A counter robot's round foot stands in the middle of a round well in its plinth. The well's floor is a coated metal plate, and a bundle of leads lies on it. We need a covering for that floor.

- The foot is fixed and has a radius of 84 mm at the floor. A niche for its plug is cut into its back, down to the floor: 76 mm wide, with its rear wall 63 mm from the centre.
- The well's opening has a radius of 104 mm, in a cover whose underside is 25.7 mm above the plate. No bare plate may show under its edge.
- Posts under the cover start 118 mm from the centre. They are 14 mm across; the nearest five stand at (125, 0), (0, -125), (35, 125), (-122, -55) and (-122, 55), with x to the right and y to the back.
- An elbow plug behind the foot passes 2.75 mm above the plate.
- Leads are pushed about on it during service; they must not rattle or scratch the plate.
- It should look like a soft, finely textured floor, not a plain sheet.
- It is wiped daily, indoors.
- 20 a year.

The covering has to be thin, soft and wider than the opening it is seen through. I use 1 mm self-adhesive rubber sheet, which leaves 1.75 mm under the elbow plug.

The ring runs from 85 to 130 mm radius. That leaves 1 mm round the foot, so the mat can be laid without trimming. It is wider than the well's opening, so it is laid before the cover goes on.

A plain, narrower ring would miss two needs:

- It leaves the niche's floor bare, up to 22 mm deep, where it shows and the leads can scratch it. So the ring has a tongue there, 74 mm wide, that reaches in to 64 mm from the centre. The tongue has 2 mm holes too, 6 mm apart, or it would show as a plain patch.
- With a radius of 108 mm it reaches 4 mm under the cover's edge, which hides the plate only from almost straight above. A look at 45° past the foot runs on for 25.7 mm under that edge and meets bare plate. So the ring reaches a radius of 130 mm (104 + 25.7), which hides the plate from looks of 45° and steeper. Round notches, 16 mm across, leave 1 mm round the five nearest posts.

A moulded texture would need a tool, which 20 pieces a year don't pay for. The laser that cuts the outline also pierces 686 holes of 2 mm: 32 in the tongue and 654 in the ring, in seven rows of up to 96. Every second row is turned by half a pitch, so the holes read as an even pattern. The rows run on under the cover's edge, where a slanting look still sees the mat, and leave out only the holes too near a notch. At least 3.8 mm of rubber stays between neighbours, enough to keep the ring in one piece when it is peeled and laid.

CAD program (build123d, mm):

```python
"""Well mat. Stuck on the plate round the foot."""

from math import cos, radians, sin
from build123d import *

MAT_RS, MAT_T, MAT_DOT_D, MAT_DOT_RS, MAT_DOTS = (85, 130), 1, 2, (89, 95, 101, 107, 113, 119, 125), 96  # on the well's floor; its dimples are pierced
MAT_TONGUE_W, MAT_TONGUE_Y, MAT_TONGUE_PITCH, MAT_TONGUE_ROWS = 74, 64, 6, [(68, 12), (74, 12), (80, 8)]  # in the foot's niche; its rows of dimples: y, count
MAT_POSTS, MAT_NOTCH_D, MAT_NOTCH_RIM = [(125, 0), (0, -125), (35, 125), (-122, -55), (-122, 55)], 16, 2.5  # the cover's nearest posts; no dimple cuts into a notch's rim


def polar(radius, angle):
    return radius * cos(radians(angle)), radius * sin(radians(angle))


def circle_of(diameter, count=4, start=45):
    return [polar(diameter / 2, start + 360 * k / count) for k in range(count)]


def clears_posts(dot):
    return all((Vector(*dot) - Vector(*post)).length > (MAT_NOTCH_D + MAT_DOT_D) / 2 + MAT_NOTCH_RIM for post in MAT_POSTS)


ring_dots = [dot for row, radius in enumerate(MAT_DOT_RS) for dot in circle_of(2 * radius, MAT_DOTS, 180 * row / MAT_DOTS) if clears_posts(dot)]
tongue_dots = [((k - (count - 1) / 2) * MAT_TONGUE_PITCH, y) for y, count in MAT_TONGUE_ROWS for k in range(count)]

with BuildPart() as mat:
    with BuildSketch():
        Circle(MAT_RS[1])
        Circle(MAT_RS[0], mode=Mode.SUBTRACT)
        with Locations((0, MAT_TONGUE_Y)):  # the tongue runs on into the ring
            Rectangle(MAT_TONGUE_W, MAT_DOT_RS[0] - MAT_TONGUE_Y, align=(Align.CENTER, Align.MIN))
        with Locations(*MAT_POSTS):
            Circle(MAT_NOTCH_D / 2, mode=Mode.SUBTRACT)
        with Locations(*ring_dots, *tongue_dots):
            Circle(MAT_DOT_D / 2, mode=Mode.SUBTRACT)
    extrude(amount=MAT_T)

result = mat.part
```
